Seal the joint between a camera case and its end plate, at both ends of the case; that makes 100 pieces a year.

The case is a tube, 80 × 100 outside with 1 mm corners and 3 mm walls. The end plate has the same outline. In its middle a land of 72 × 92, with 3 mm corners, stands 2 high. It is smaller than the tube's opening of 74 × 94, and comes to rest on four 8 mm square bars, which are bonded into the tube's corners flush with its ends. The seal therefore has a channel 4 wide, and exactly 2 high once the plate is screwed down. The screws are inside the land and don't cross the joint.

The tube's end is sawn, so expect small steps. Rain and dust must stay out. The plate is fitted with the case lying on a bench, and it comes off again for service.

A sawn tube end isn't flat enough for a thin hard gasket, so this one is soft: closed-cell EPDM foam, which doesn't soak up rain. It is 3 mm thick in a gap of 2, a squeeze of one third. The land sets that squeeze, so the fitter can't crush the foam.

The frame is 80 × 100 mm outside and 72 × 92 mm inside. Its 4 mm width covers the tube's 3 mm wall with 1 mm over, and the land's edge locates it.

A frame this narrow would wander during fitting. The foam is therefore self-adhesive: it sticks to the end plate, and its backing paper keeps it in shape until then. At 100 a year it is laser cut from sheet, which saves a cutting die.

The part in CadQuery (millimetres):

```python
"""Camera gasket."""

import cadquery as cq

FOAM = 3
CAMERA = (80, 100, -98, 130, 162)
CASE_R = 1
GASKET_W = 4


def block(width, length, height, r):
    return (
        cq.Workplane("XY")
        .rect(width, length)
        .extrude(height)
        .edges("|Z")
        .fillet(r)
    )


def land(size):
    return [s - 2 * GASKET_W for s in size[:2]]


size = CAMERA

gasket = block(*size[:2], FOAM, r=CASE_R).cut(block(*land(size), FOAM, r=3))

result = gasket
```
